Above a robot's right leg, a worm drive turns the leg about an upright shaft. This part houses the drive and carries the leg. Twenty are needed a year.

- Datum: the upright axis, at the worm's height.
- The worm's shaft runs fore and aft, 17.2 mm outboard, at the datum's height.
- Upright shaft's flanged bearings: 21 mm outside below, 19 mm above, their flanges' seats 19.55 mm from the datum.
- Worm shaft's flanged bearings: 13 mm in front, 17 mm behind, their seats 37 mm from the datum.
- A motor, 22 mm across, lies fore and aft 38 mm above the worm.
- A pelvis bar, 38.1 wide and 19.05 high, enters from inboard to 16 mm from the axis. It has M4 threads 21 and 29.5 mm inboard of the axis, 13 mm to each side, and 3 mm dowels 25.5 mm inboard, 9 mm to each side.
- Covers over the front and the upper bearing: four M2 screws each, 9.5 mm from the worm shaft's axis and 12.2 mm from the upright one.
- The motor's mount, on the rear wall: a 2 mm pin 16 mm above the worm shaft's axis, and an M3 screw 8 mm to each side of it.
- A cable tie, on the rear wall: an M2.5 screw at the datum's height, 12.5 mm inboard.
- A 5 mm pin on the leg, 23 mm behind the axis, must stop the leg just past 15° in and 30° out.
- One-leg stance tilts the upright shaft with 7.4 N m.

Four bearing walls at right angles suggest a tube. The box is sawn from 82.55 × 47.6 mm rectangular 6061-T6 tube with 4.76 mm walls, and milled on four sides. It needs no weld or joint, and its lid stays 3 mm below the motor.

The tube's inside is too rough to place bearings. Each flange therefore lies on a spot face 0.5 mm deep, and the two seats of a shaft are cut in one set-up, which fixes the distance between them. The upright shaft's bearings stand 42 mm apart, so 7.4 N m loads each with about 180 N.

The outboard end stays open for gears and tools. Inboard, the side walls stop 17 mm from the axis. Lid and floor run on to a half circle, and the floor takes the bar's four screws and two dowels.

A curved slot in the floor, 6 mm wide, stops the leg's pin about 1° past each end of its range.

CAD program (build123d, mm):

```python
"""Yaw box right."""

from math import cos, radians, sin
from build123d import *

Y = Vector(0, 1, 0)
Z = Vector(0, 0, 1)
BOTH = (1, -1)
HIGH = (Align.CENTER, Align.CENTER, Align.MAX)
lead_in = 0.3
tight = 0.01
clear = {2: 2.4, 2.5: 2.9, 3: 3.4, 4: 4.5}
dowel_d = 3
pin_d = 2
leg_spacing = 137
F686, F606, F698, F6801 = (6, 13, 5, 15, 1.1), (6, 17, 6, 19, 1.2), (8, 19, 6, 22, 1.5), (12, 21, 5, 23, 1.1)
box_tie_x = -12.5
box_d, box_h, box_t, box_wall_from = 82.55, 47.625, 4.7625, -17
room_y, room_z = box_d / 2 - box_t, box_h / 2 - box_t
spot_depth = 0.5  # the bearings' flanges lie on spot faces, not on the tube's raw inside
seat_y, seat_z = room_y + spot_depth, room_z + spot_depth
notch_w, notch_len, notch_z = 3.2, 6, -7  # in the front wall's inboard edge
yaw_range = [-15, 30]
stop_r = 23
stop_slot = 6
worm_m = 0.8
worm_d = 10.4
wheel_teeth = 30
worm_x = (worm_d + worm_m * wheel_teeth) / 2
lid_screw_r = 9.5
top_screw_r = 12.2
mount_screw_z = 16
mount_screw_x = 8
beam_screws = [(x, y) for x in (39, 47.5) for y in (-13, 13)]
beam_dowels = [(43, -9), (43, 9)]


def frame(origin, z_dir=Z, x_dir=None):
    return Location(Plane(origin, x_dir=x_dir, z_dir=z_dir))


def ring(r, count, start=0):
    return [(r * cos(radians(start + 360 * k / count)), r * sin(radians(start + 360 * k / count))) for k in range(count)]


def holes(mouths, out, d, depth, mouth_d=0):
    """Holes from mouths on a face that looks toward out; mouth_d is that of a 90 degree countersink or lead-in."""
    with Locations(*[frame(p, out) for p in mouths]):
        Cylinder(d / 2, depth, align=HIGH, mode=Mode.SUBTRACT)
        if mouth_d:
            Cone(d / 2, mouth_d / 2, (mouth_d - d) / 2, align=HIGH, mode=Mode.SUBTRACT)


def seats(mouths, out, d, depth, both=False):
    """Reamed holes with a lead-in, at both ends if both is set."""
    holes(mouths, out, d, depth, d + 2 * lead_in)
    if both:
        holes([Vector(p) - out * depth for p in mouths], -out, d, lead_in, d + 2 * lead_in)


lid_screws = ring(lid_screw_r, 4, 45)
top_screws = ring(top_screw_r, 4, 45)
BEARINGS = {"F6801": F6801, "F698": F698, "F686": F686, "F606": F606}


def box_bearings(side):
    """Each bearing, the middle of its flange's seat, and the way into the box: two for the yaw shaft, two for the worm's."""
    return [("F6801", Z * -seat_z, Z), ("F698", Z * seat_z, -Z), ("F686", Vector(side * worm_x, -seat_y), Y), ("F606", Vector(side * worm_x, seat_y), -Y)]


side = -1

with BuildPart() as part:
    with BuildSketch():
        Circle(box_d / 2)
        with Locations((side * (box_wall_from + box_d / 2) / 2, 0)):
            Rectangle(box_d / 2 - box_wall_from, box_d)
    extrude(amount=box_h / 2, both=True)
    Box(2 * box_d, 2 * room_y, 2 * room_z, mode=Mode.SUBTRACT)
    with Locations(*[(side * (box_wall_from - 15), end * (room_y + 4), 0) for end in BOTH]):
        Box(30, 10, box_h, mode=Mode.SUBTRACT)
    with BuildSketch(Plane.XZ.offset(box_d / 2)), Locations((side * box_wall_from, notch_z)):
        SlotOverall(2 * notch_len, notch_w)
    extrude(amount=-box_t, mode=Mode.SUBTRACT)
    with BuildSketch(Plane.XY.offset(-room_z)):
        SlotArc(CenterArc((0, 0), stop_r, 90 + side * yaw_range[0], side * (yaw_range[1] - yaw_range[0]), mode=Mode.PRIVATE), stop_slot)
    extrude(amount=-box_t, mode=Mode.SUBTRACT)
    for name, seat, inward in box_bearings(side):
        holes([seat + inward * spot_depth], inward, BEARINGS[name][3] + 1, spot_depth)
        seats([seat], inward, BEARINGS[name][1] - tight, box_t)
    holes([(x, y, box_h / 2) for x, y in top_screws], Z, 2, box_t)
    holes([(side * worm_x + x, -box_d / 2, z) for x, z in lid_screws], -Y, 2, box_t)
    holes([(side * worm_x + end * mount_screw_x, box_d / 2, mount_screw_z) for end in BOTH], Y, 3, box_t)
    seats([(side * worm_x, box_d / 2, mount_screw_z)], Y, pin_d, box_t)
    holes([(side * box_tie_x, box_d / 2, 0)], Y, 2.5, box_t)
    holes([(side * (x - leg_spacing / 2), y, -box_h / 2) for x, y in beam_screws], -Z, clear[4], box_t)
    seats([(side * (x - leg_spacing / 2), y, -box_h / 2) for x, y in beam_dowels], -Z, dowel_d, box_t)

result = part.part
```
